Two folding propeller blades turn on 6 mm shoulder bolts, 38 mm to each side of a motor's axis. A lower plate is screwed to the motor; this part closes the hub from above, 11.5 mm higher, and holds the upper ends of both bolts. The blades bear on it through washers of 30 mm diameter, and springs of 12.5 mm diameter press on its top at each bolt with 145 N. At 3,250 rpm each blade pulls outward with roughly 2.3 kN, shared with the lower plate. The propeller is put together on the bench, then fixed to the motor by four M4 screws with 7 mm heads, at 10.5 mm in x and y from the axis, which seat on the lower plate. It works outdoors in spray, and 120,000 are needed a year.

The two blades pull in opposite directions, so this plate works as a tie between the bolts and passes little of that pull to the motor. A flat piece is enough, pierced and blanked from 3 mm 6061-T6 in one stroke, then anodised against the spray.

It is 104 mm long and 39 mm wide in the middle, and tapers toward 26 mm at its ends, where corners of 12 mm radius leave a flat of about 6 mm. At the bolts it is about 31 mm wide, which backs nearly all of each 30 mm washer. The bolt holes are 6.1 mm, close on the shoulders.

Four 7.6 mm holes let the screw heads through, so the finished propeller drops onto the motor and is screwed down from above. The narrowest section runs through two of them: (39 − 15.2) × 3 = 71 mm². Half a blade's pull, 1.15 kN, makes 16 MPa there. At the bolt the pressure is 1,150 / (6 × 3) = 64 MPa. Both are far below the alloy's yield of about 275.

The part in FreeCAD (millimetres):

```python
"""Hub top plate."""

import math
import FreeCAD as App
import Part
from FreeCAD import Vector

HUB_SCREWS = [(x, y) for x in (-10.5, 10.5) for y in (-10.5, 10.5)]
PIVOT_R = 38
PIVOT_D = 6
PLATE_T = 3
PLATE_W = 39
PLATE_END = 14


def pair(x, y=0):
    return [(-x, y), (x, y)]


def both_sides(right):
    return right + [(-x, *rest) for x, *rest in reversed(right) if x]


def outline(corners):
    """A face from the corners (x, y, radius) of a convex outline, anticlockwise."""
    points, turns = [Vector(x, y, 0) for x, y, r in corners], []
    for k, (p, c) in enumerate(zip(points, corners)):
        a = (p - points[k - 1]).normalize()
        b = (points[(k + 1) % len(points)] - p).normalize()
        inward, half, r = (b - a).normalize(), a.getAngle(b) / 2, c[2]
        turns.append((p - a * (r * math.tan(half)), p + inward * (r / math.cos(half) - r), p + b * (r * math.tan(half))))
    edges = []
    for turn, following in zip(turns, turns[1:] + turns[:1]):
        edges.append(Part.Arc(*turn).toShape())
        edges.append(Part.LineSegment(turn[2], following[0]).toShape())
    return Part.Face(Part.Wire(edges))


PLATE_OUTLINE = both_sides([(16, -PLATE_W / 2, 20), (PIVOT_R + PLATE_END, -PLATE_END + 1, 12), (PIVOT_R + PLATE_END, PLATE_END - 1, 12), (16, PLATE_W / 2, 20)])
TOP_PLATE_HOLES = [(pair(PIVOT_R), PIVOT_D + 0.1), (HUB_SCREWS, 7.6)]  # the heads of the hub screws pass through

piece = outline(PLATE_OUTLINE).extrude(Vector(0, 0, PLATE_T))
for places, size in TOP_PLATE_HOLES:
    for x, y in places:
        piece = piece.cut(Part.makeCylinder(size / 2, PLATE_T, Vector(x, y, 0)))

result = piece
Part.show(result)
```
